Three capacitors, each 12.5 mm across, stand 9.6 mm out of the lid of a speed controller and need a cover against rain and knocks. On the lid's top face, with the motor's axis as datum, they sit at x = -72, y = -13.5, 0 and 13.5. They rise through a window in the lid, 18 mm along x and 44 mm along y, centred on (-72, 0). The lid is 70 mm wide and ends at x = -88 with 12 mm corners. M4 cap screws come from above at (-72, ±28.5) into threads below the lid. The motor's can, 104 mm across, turns on the axis from 5 mm above the lid upward, and nothing may touch it. The joint to the lid gets silicone sealant. It carries no load but the air stream and handling. Production takes 120 pieces a year.

This is a small closed box with no load. Folded sheet would leave open corners, and 120 a year are few for a mould, so it is printed in PA12, which also insulates.

It follows the lid's outline from x = -88 to -56 and so has the same round corners. At x = -56 it ends 4 mm before the turning can. The room inside is 25.6 x 44 mm and 12.4 high, which leaves 2.8 mm over the capacitors. Electrolytic capacitors of this diameter, the usual kind on a speed controller's supply, vent through their top and need at least 2 mm free above it. So the hood is 14 mm high: with the same roof, 13 mm would leave 1.8 mm, which is 0.2 mm too little. The roof is 1.6 mm thick and the walls fore and aft 3.2, wide enough to hold a bead of sealant.

Beyond the room each side is solid for 13 mm, and there the screws pass, so they press on full material and stay outside the sealed space. Counterbores of 8 mm, 3 deep, take most of each head. A 1 mm chamfer runs round the top.

The part in CadQuery (millimetres):

```python
"""Capacitor hood."""

import cadquery as cq

CLEAR = {3: 3.4, 4: 4.5, 5: 5.5, 6: 6.6}  # clearance holes for metric screws
WINDOW_R = 4
HOUSING_IN = -88
HOUSING_W = 70
HOUSING_R = 12
HOOD_X = -72
HOOD_L = 32
HOOD_H = 14  # leaves 2.8 over the capacitors, whose vents need 2
HOOD_WALL = 1.6
HOOD_SINK = 3
HOOD_SCREWS = [(HOOD_X, y) for y in (-28.5, 28.5)]
CAP_WINDOW = (18, 44)


hood = (
    cq.Workplane("XY", origin=(HOUSING_IN, 0, 0))
    .box(HOOD_L, HOUSING_W, HOOD_H, centered=(False, True, False))
    .edges("|Z and <X")
    .fillet(HOUSING_R)
    .faces(">Z")
    .edges()
    .chamfer(1)
)

pocket = (
    cq.Workplane("XY", origin=(HOOD_X, 0, 0))
    .rect(HOOD_L - 4 * HOOD_WALL, CAP_WINDOW[1])
    .extrude(HOOD_H - HOOD_WALL)
    .edges("|Z")
    .fillet(WINDOW_R)
)

hood = (
    hood.cut(pocket)
    .copyWorkplane(cq.Workplane("XY", origin=(0, 0, HOOD_H)))
    .pushPoints(HOOD_SCREWS)
    .cboreHole(CLEAR[4], 8, HOOD_SINK)
)

result = hood
```
